- Backs the mesh of a French press's filter from above as it is pressed down, and carries the wire ring that pushes the mesh's edge against the glass.
- Datum: the plate's underside at the centre, lying on the mesh.
- Centred on an 8 mm stem; clamped from above by a nut bearing out to 11.4 mm diameter.
- Wire ring: 72 turns of 0.8 mm wire, 4.8 mm mean coil diameter, centred 7.5 mm above the datum. The inner side of each turn runs at radius 42.8 mm when free, and at 41.85 mm in the smallest glass. Turns must stay evenly spaced, yet free to move in and out.
- The mesh's upright edge has an inside radius of at least 47 mm.
- Pressing: 40 N spread over the filter, with a factor of 1.5; the 133 mm stroke takes about 20 s.
- Coffee at 100 °C, food contact.
- Yearly need: 100,000.

Each turn of wire gets its own hole, so the ring can't bunch up or come off. The 72 holes are 2 mm across at radius 42.3 mm, which lets the wire's centre travel from 41.7 to 42.9 mm. Webs between them are 1.7 mm.

The plate is 1 mm 304 strip, blanked, dished and then pierced, so that forming doesn't distort the holes. Its flat centre lies on the mesh, and a raised flange puts the holes at the ring's mid-height. The edge, at radius 44.7 mm, stays inside the coils.

Twelve 11.5 mm and twelve 6 mm holes open 1,586 mm². The drink passes them at about 30 mm/s, which costs almost no pressure. The centre hole is 8.2 mm.

Counted without hoop support, bending at the nut's edge is about 175 MPa at 40 N and 260 MPa at 60 N. The dished rim lowers that, but 60 N has to be tested.

CAD program (FreeCAD, mm):

```python
"""Spiral plate."""

import math

import FreeCAD as App
import Part
from FreeCAD import Vector

glass_r = 49.5
glass_wall = 2
bore_r = glass_r - glass_wall
stem_d = 8
cross_t = 0.8
mesh_t = 0.2
mesh_r = bore_r + 0.2  # drawn into the glass, on which it presses
spiral_t, spiral_r, pan_r, flange_r = 1, 44.7, 34, 38.5
form_r = 2  # inside radius of the plates' bends
hole_count, hole_rings = 12, [(26, 11.5, 0), (16, 6, 15)]  # radius, diameter, first angle
wire_d, coil_d, coil_count, coil_z = 0.8, 4.8, 72, 8.5
coil_preload = 0.5  # the spring is drawn at its free size, this far into the mesh's edge
eye_d, eye_float = 2, 0.5  # the eyes stand inward of the wire, so that the ring can shrink
coil_r = mesh_r - mesh_t + coil_preload - wire_d / 2 - coil_d
eye_r = coil_r - eye_float
centre_hole = stem_d + 0.2
spiral_z = cross_t + mesh_t


def spiral_dish(hole_r, rim_r):
    """A round dish of even thickness, with form_r inside its bends."""
    top = coil_z - spiral_z + spiral_t / 2
    bend = math.atan2(top - spiral_t, flange_r - pan_r)
    miter = spiral_t / 2 * math.tan(bend / 2)
    outline = [  # radius, height, corner radius
        (hole_r, 0, 0),
        (pan_r + miter, 0, form_r + spiral_t),
        (flange_r + miter, top - spiral_t, form_r),
        (rim_r, top - spiral_t, 0),
        (rim_r, top, 0),
        (flange_r - miter, top, form_r + spiral_t),
        (pan_r - miter, spiral_t, form_r),
        (hole_r, spiral_t, 0),
    ]
    points = [Vector(x, 0, z) for x, z, _ in outline]
    corners = []  # start, middle and end of each corner's arc
    for i, (_, _, radius) in enumerate(outline):
        corner = points[i]
        back = (points[i - 1] - corner).normalize()
        ahead = (points[(i + 1) % len(points)] - corner).normalize()
        inward = (back + ahead).normalize()
        setback = radius * math.tan(bend / 2)
        middle = corner + inward * (radius / math.cos(bend / 2) - radius)
        corners.append((corner + back * setback, middle, corner + ahead * setback))

    edges = []
    for i, (start, middle, end) in enumerate(corners):
        if outline[i][2] > 0:
            edges.append(Part.Arc(start, middle, end).toShape())
        following = corners[(i + 1) % len(corners)][0]
        edges.append(Part.LineSegment(end, following).toShape())
    profile = Part.Face(Part.Wire(edges))
    return profile.revolve(Vector(0, 0, 0), Vector(0, 0, 1), 360)


def hole_ring(radius, diameter, first, count):
    """Cylinders evenly spaced on a circle, to cut holes with."""
    cylinders = []
    for i in range(count):
        angle = math.radians(first + i * 360 / count)
        centre = Vector(radius * math.cos(angle), radius * math.sin(angle), 0)
        cylinders.append(Part.makeCylinder(diameter / 2, coil_z, centre))
    return cylinders


plate = spiral_dish(centre_hole / 2, spiral_r)
for radius, diameter, first in hole_rings:
    plate = plate.cut(hole_ring(radius, diameter, first, hole_count))

# One eye for each turn of the rim spring
plate = plate.cut(hole_ring(eye_r, eye_d, 0, coil_count))

result = plate
Part.show(result)
```
